Ahead of the heavy roller of a weeding robot, a light roller lies on the ground and bends tall stems over. We need its tube. It turns on a floating axle that rests 57 mm above level ground. At each end it takes a pressed-in plug with a spigot 109.08 mm in diameter and 12 mm long, and a 2 mm lip that may be as large as the tube; the lips' outer faces stand 412 mm apart. The plugs' bearings can slide 1.5 mm each way on the axle. The tube may weigh 0.8 kg at most, since its weight must not matter to the tracks. If it catches on something, the robot pushes with up to 105 N. It lives in sun, rain and soil, and one is built a year.

An axle 57 mm up means a tube 114 mm across, which is the outside diameter of ordinary VU100 drain pipe. PVC does not rust and costs little.

The program draws a 3 mm wall, but VU100 measures about 107 mm inside, so its wall is some 3.5 mm. The tube then weighs π x 110.5 x 3.5 x 408 mm³ x 1.4 g/cm³ = 0.7 kg, within the 0.8 kg. It is ample for strength: 105 N in the middle bends it with 11 N m, which is under 1 MPa in a pipe this wide.

The length is 412 mm less the two lips, so 408 mm. Drain pipe is not round or true enough inside for a press fit, so I bore each end to 109 mm, 0.08 mm under the spigot, for 14 mm, 2 mm deeper than the spigot. That removes about 1 mm and leaves a wall of 2.5 mm. Both ends are faced on the lathe, so that the lips seat square.

PVC grows in the sun: 408 mm x 70 millionths x 40 K is about 1.1 mm, which the sliding bearings take up.

CAD program (CadQuery, mm):

```python
"""Pipe."""

import cadquery as cq

PROFILE = 20
HALF = PROFILE / 2
WIDTH = 500
POST_X = WIDTH / 2 - HALF
WHEEL_BEARING = (10, 22, 6, 13.8)  # bore, outside, width, inner ring
WHEEL_W = 26
BEARING_SPACER_L = WHEEL_W - 2 * WHEEL_BEARING[2]
PIPE_D, PIPE_WALL = 114, 3
HANGER_T = 8
FLOAT_PLAY = 0.5
PIPE_SHOULDER, PIPE_PLAY = POST_X - HALF - HANGER_T - FLOAT_PLAY, 1.5  # the bearings slide on the axle as the pipe grows in the sun
PIPE_END = PIPE_SHOULDER - BEARING_SPACER_L - PIPE_PLAY
PLUG_L = 14
PLUG_LIP = 2
PLUG_SEAT = 109

pipe = (
    cq.Workplane("XY")
    .circle(PIPE_D / 2)
    .circle(PIPE_D / 2 - PIPE_WALL)
    .extrude(PIPE_END - PLUG_LIP, both=True)
    .faces(">Z")
    .workplane()
    .hole(PLUG_SEAT, PLUG_L)
    .faces("<Z")
    .workplane()
    .hole(PLUG_SEAT, PLUG_L)
)

result = pipe
```
